- Sits between the inner rings of two 6004 bearings in a drone motor, and turns with the shaft.
- The shaft is 20 mm. The inner rings face each other 16 mm apart and are 27 mm across at their faces.
- Around it, a fixed land in the housing is bored 38.
- An M8 screw in the shaft's end clamps both rings and this part together, with up to 25 kN.
- The bearings' seals must not be touched.
- Normal speed is 1,500 rpm.
- 480 a year.

Clamp force is the only real load. A ring 25 mm outside and 20.2 inside has 170 mm² of section, so 25 kN presses it with 147 MPa. 6061-T6 yields near 240, which makes steel unnecessary.

The 25 mm outside keeps it 1 mm inside the edge of the inner rings, clear of the seals, and 6.5 mm from the fixed land. The 20.2 bore slips over the shaft, so the shaft's bearing seats do the centring and the spacer does none.

Its length of 16 mm matters most, together with square ends, since any tilt would bend the clamped shaft. It is bored and parted from bright bar, then faced to length. It stays uncoated, so nothing builds up on the end faces.

The part in CadQuery (millimetres):

```python
"""Bearing spacer."""

import cadquery as cq

BOND = 0.2
BASE_FLOOR = 4
HUB_H = 44
BEARING_BORE = 20
BEARING_W = 12
SPACER_RING_D = 25

d = SPACER_RING_D
wall = (SPACER_RING_D - BEARING_BORE - BOND) / 2
length = HUB_H - BASE_FLOOR - 2 * BEARING_W

result = cq.Workplane("XY").circle(d / 2).circle(d / 2 - wall).extrude(length)
```
